- The worm of a tilt drive is held lengthwise by a pair of 8 x 22 x 7 angular-contact bearings in an aluminium bracket. This part holds their outer rings in the seat.
- Datum: the worm's axis; x = 0 on the outer ring's free face, positive toward the motor.
- The bracket's end face lies at x = -0.1, so the rings stand out and can be clamped. The face reaches 14.5 mm to either side of the axis one way; the other way, two cheeks stand 40 mm apart.
- Turning with the worm: a 12 mm ring from x = 0 to 3, then a nut 13 mm across flats. Both are already on the worm when it goes into the bracket.
- Thrust: the drive's peak of 22.6 N m on a wheel of 36 mm radius gives 22.6/0.036 = 628 N, in both directions.
- Greased surroundings, 10 to 35 °C.
- 40 a year.

The worm arrives with its nut fitted, so the keeper has to go on over it. The nut measures 15 mm over its corners. A 19 mm bore passes it with 2 mm to spare each side and still covers 1.5 mm of the 22 mm outer ring.

A flat plate is enough: 31 x 31 mm, laser-cut from 3 mm stainless 304, which needs no coating where it clamps. It fits between the cheeks with 4.5 mm on each side.

Four countersunk M3 screws share the 628 N, 157 N each. They stand on a 21 mm square. In the bracket that leaves 2.35 mm between thread and bearing seat and 2.5 mm to the outer edge, so neither wall is starved.

The countersinks are 1.66 mm deep. In 3 mm sheet, 1.34 mm of straight hole remains under each head; a 1.5 mm plate would be cut through.

The part in build123d (millimetres):

```python
"""Worm keeper. Its z is the brief's x: z = 0 lies on the outer ring, and the countersinks face the motor."""

from build123d import *

RIGHT = (1, 0, 0)
BACK = (0, 1, 0)
UP = (0, 0, 1)
FAR = 400  # a cut that runs right through
ALL = (-FAR, FAR)
CLEARANCE = {2: 2.4, 2.5: 2.9, 3: 3.4, 4: 4.5, 5: 5.5, 6: 6.6, 8: 9}
SUNK_HEAD = 6.72  # of a countersunk M3
KEEPER_T = 3
WORM_KEEPER = (31, 21, 19)


def both(half):
    return -half, half


def size(span):
    return span[1] - span[0]


def square_of(side, z):
    return [(x, y, z) for x in both(side / 2) for y in both(side / 2)]


CUT = Mode.SUBTRACT


def across(axis, at):
    return {"X": Plane.YZ.offset(at), "Y": Plane.XZ.offset(-at), "Z": Plane.XY.offset(at)}[axis]


def pad(sketch, axis, span, mode=Mode.ADD, place=Location()):
    """Extrudes a sketch along an axis."""
    way = (Rot(*place.orientation) * Pos({"X": RIGHT, "Y": BACK, "Z": UP}[axis])).position
    extrude(place * (across(axis, min(span)) * sketch), abs(size(span)), dir=way, mode=mode)


def outline(*corners):
    """A polygon; a third number rounds that corner."""
    with BuildSketch() as sketch:
        with BuildLine():
            Polyline([corner[:2] for corner in corners], close=True)
        make_face()
        for u, v, *radius in corners:
            if any(radius):
                fillet(sketch.vertices().sort_by_distance((u, v, 0))[0], radius[0])
    return sketch.sketch


def oblong(u, v, r=0):
    return outline((u[0], v[0], r), (u[1], v[0], r), (u[1], v[1], r), (u[0], v[1], r))


def discs(d, *places):
    with BuildSketch() as sketch, Locations(*places or [(0, 0)]):
        Circle(d / 2)
    return sketch.sketch


def block(x, y, z, r=0, axis="Z", mode=Mode.ADD, place=Location()):
    """A box between three spans, with the edges along the axis rounded."""
    u, v, span = {"X": (y, z, x), "Y": (x, z, y), "Z": (x, y, z)}[axis]
    pad(oblong(u, v, r), axis, span, mode, place)


def bore(d, axis, span, *places, place=Location()):
    pad(discs(d, *places), axis, span, CUT, place)


def keeper(side, square, hole):
    """A plate that holds a pair of outer rings against their shoulder."""
    with BuildPart() as plate:
        block(both(side / 2), both(side / 2), (0, KEEPER_T), 3)
        bore(hole, "Z", ALL)
        with Locations(square_of(square, KEEPER_T)):
            CounterSinkHole(CLEARANCE[3] / 2, SUNK_HEAD / 2, KEEPER_T, 90)
    return plate.part


result = keeper(*WORM_KEEPER)
```
